A servo motor turning at up to 17,500 rpm needs a pinion on its 1.5 mm shaft, whose end carries a straight knurl 1.56 mm across. It drives a 50-tooth nylon wheel (module 0.3, 25 degree pressure angle, shift −0.18) with a 0.9 mm face, at 5.56:1 and 8.9 mm between centres, with 0.04 mm of backlash. The motor gives at most 3.5 mN m. The pinion turns in a greased pocket 4.3 mm across at its narrowest and 1.5 mm high from the pinion's lower face, which lies 0.2 mm below the wheel. Yearly need: 100,000.

The ratio asks for nine teeth, and so few would be undercut and weak at the root. I shift the profile outward by 0.35 of a module, which thickens them and suits the 8.9 mm centres.

That still leaves only 0.33 mm between bore and tooth roots. A plastic ring that thin would creep or split over the knurl, so I choose free-cutting brass. It is turned, drilled and parted from rod, then hobbed on its own bore so the teeth run true at speed.

The bore is a plain 1.5 mm, and the knurl bites into it with 0.06 mm of interference. The load is small: 3.5 mN m at a working radius of 1.36 mm is 2.6 N. A length of 1.3 mm lets the teeth overrun the wheel by 0.2 mm at each end, so small errors in height cost no contact.

CAD program (CadQuery, mm):

```python
"""Motor pinion."""

from math import acos, cos, pi, radians, sin, tan
import cadquery as cq

STAGE_1 = (0.3, 9, 50, 0.35, -0.18, 0.04)
PRESSURE_ANGLE = 25
PINION_TOOTH = (0.9, 1.2)
HOBBED_TOOTH = (0.9, 1.25)
PINION_H = 1.3
PINION_BORE = 1.5


def toothed(z, module, teeth, shift, backlash, tooth, phase):
    """Involute teeth with full-round roots, thinned by half the pair's backlash; phase is the first tooth's angle, in pitches."""
    addendum, dedendum = tooth
    pressure, pitch_r, step = radians(PRESSURE_ANGLE), module * teeth / 2, 2 * pi / teeth
    base_r, tip_r, root_r = pitch_r * cos(pressure), pitch_r + module * (shift + addendum), pitch_r + module * (shift - dedendum)
    foot_r = max(base_r, root_r + 0.35 * module)
    radii = [foot_r + (tip_r - foot_r) * (k / 4) ** 1.5 for k in range(5)]
    half = (pi / 2 + 2 * shift * tan(pressure) - backlash / 2 / module) / teeth + tan(pressure) - pressure
    flank = [(r, half - tan(acos(base_r / r)) + acos(base_r / r)) for r in radii]
    outline = cq.Workplane("XY", origin=(0, 0, z)).moveTo(*polar(foot_r, phase * step - flank[0][1]))
    for k in range(teeth):
        middle = (k + phase) * step
        rising = [polar(r, middle - angle) for r, angle in flank]
        falling = [polar(r, middle + angle) for r, angle in reversed(flank)]
        outline = (
            outline.spline(rising[1:], includeCurrent=True)
            .threePointArc(polar(tip_r, middle), falling[0])
            .spline(falling[1:], includeCurrent=True)
            .threePointArc(polar(root_r, middle + step / 2), polar(foot_r, middle + step - flank[0][1]))
        )
    return outline.close()


def polar(r, angle):
    return r * cos(angle), r * sin(angle)


def pinion_outline(stage, z=0.0, tooth=PINION_TOOTH, phase=0.0):
    module, teeth, _, shift, _, backlash = stage
    return toothed(z, module, teeth, shift, backlash, tooth, phase)


pinion = (
    pinion_outline(STAGE_1, tooth=HOBBED_TOOTH)
    .extrude(PINION_H)
    .faces(">Z")
    .workplane(origin=(0, 0, PINION_H))
    .hole(PINION_BORE)
)

result = pinion
```
